- End wall of the welded box base under a welding manipulator. It closes the box and gives access to two levelling feet.
- Datum: middle of the wall at floor level; x sideways, z up.
- Side walls: inner faces at x = ±925. Deck: 25 thick, top at z = 330, butts the inner face. A 20 mm rib meets that face at x = 0, from z = 45 to 305.
- Behind each lower corner is a foot block, z = 40 to 80, welded to this wall. A foot carries up to 29 kN.
- A spanner must reach, from outside, the levelling nut and screw (x = ±883, z = 80 to 125) and an anchor nut (x = ±803, on the block).
- A removable cover, 250 x 150 x 8, closes each opening. Its centre is at x = ±810, z = 90, with M8 bolts at ±100 and ±55 from there.
- The wall must clear the floor by 10 or more.
- Shop floor, dust, painted. 40 a year.

The wall is part of the box and also holds the foot blocks, so I make it from 25 mm S235 plate like the deck it is welded to. Laser cutting gives the outline and the windows; the cover holes are then drilled and tapped M8 in a jig.

It is 1,850 mm long, to fit between the side walls, and runs from z = 12 to 330. Each window is 170 x 75 mm with its sill at z = 80, level with the top of the foot block. It spans x = 725 to 895, so one opening serves both the levelling screw and the anchor nut. That leaves 11 mm of plate between the window and the nearest cover holes.

The covers' lower bolts sit at z = 35, so the wall stays deep at the corners. Between the covers its lower edge steps up 20 mm. A 16 mm vent sits near the top. The lower edges and the outer top edge are broken by 0.5 mm. So are the window edges, on both faces: a hand goes in there with nuts and spanners, and edges left as cut would be sharp.

CAD program (CadQuery, mm):

```python
"""Base end, drawn lying flat: x is sideways, y is the height above the floor, and z runs outward from the inner face at z = 0."""

import cadquery as cq

BASE_W = 1900
BASE_H = 330
FRAME_T = 25
SKIRT_Z, SKIRT_RELIEF = 12, 20
INNER_W = BASE_W - 2 * FRAME_T
JACK_T = 40
JACK_Z = 40
JACK_WINDOW = (170, 75)
BASE_VENT, BASE_VENT_D = (-185, 292), 16
COVER_X = 810
COVER_Z = 90
COVER_W = 250
COVER_SCREWS = [(x, z) for x in (-100, 100) for z in (-55, 55)]
EDGE_BREAK = 0.5  # at 45 degrees, on cut edges that lie open to the hand
SIDES = (-1, 1)
ON_EDGE = (True, False, False)


def is_open(edge):
    """Whether an edge of the plate's faces is low down, or is the outer one at the top."""
    c = edge.Center()
    return c.y < BASE_H / 2 or (c.y > BASE_H - 0.01 and c.z > FRAME_T - 0.01)


relief = COVER_X - COVER_W / 2
foot = cq.Workplane("XY", origin=(0, SKIRT_Z, 0))

# spanner windows for the levelling screws
windows = (
    cq.Workplane("XY")
    .pushPoints([(s * COVER_X, JACK_Z + JACK_T) for s in SIDES])
    .box(*JACK_WINDOW, FRAME_T, centered=ON_EDGE)
    .edges("|Z")
    .fillet(15)
)

result = (
    foot.box(INNER_W, BASE_H - SKIRT_Z, FRAME_T, centered=ON_EDGE)
    .cut(foot.box(2 * relief, SKIRT_RELIEF, FRAME_T, centered=ON_EDGE))
    .cut(windows)
    .faces("<Z or >Z")
    .edges()
    .filter(is_open)  # with those of the windows
    .chamfer(EDGE_BREAK)
    .faces(">Z")
    .workplane(origin=(0, 0, 0))
    .pushPoints([BASE_VENT])
    .hole(BASE_VENT_D)
    .pushPoints([(s * COVER_X + x, COVER_Z + z) for s in SIDES for x, z in COVER_SCREWS])
    .hole(8)
)
```
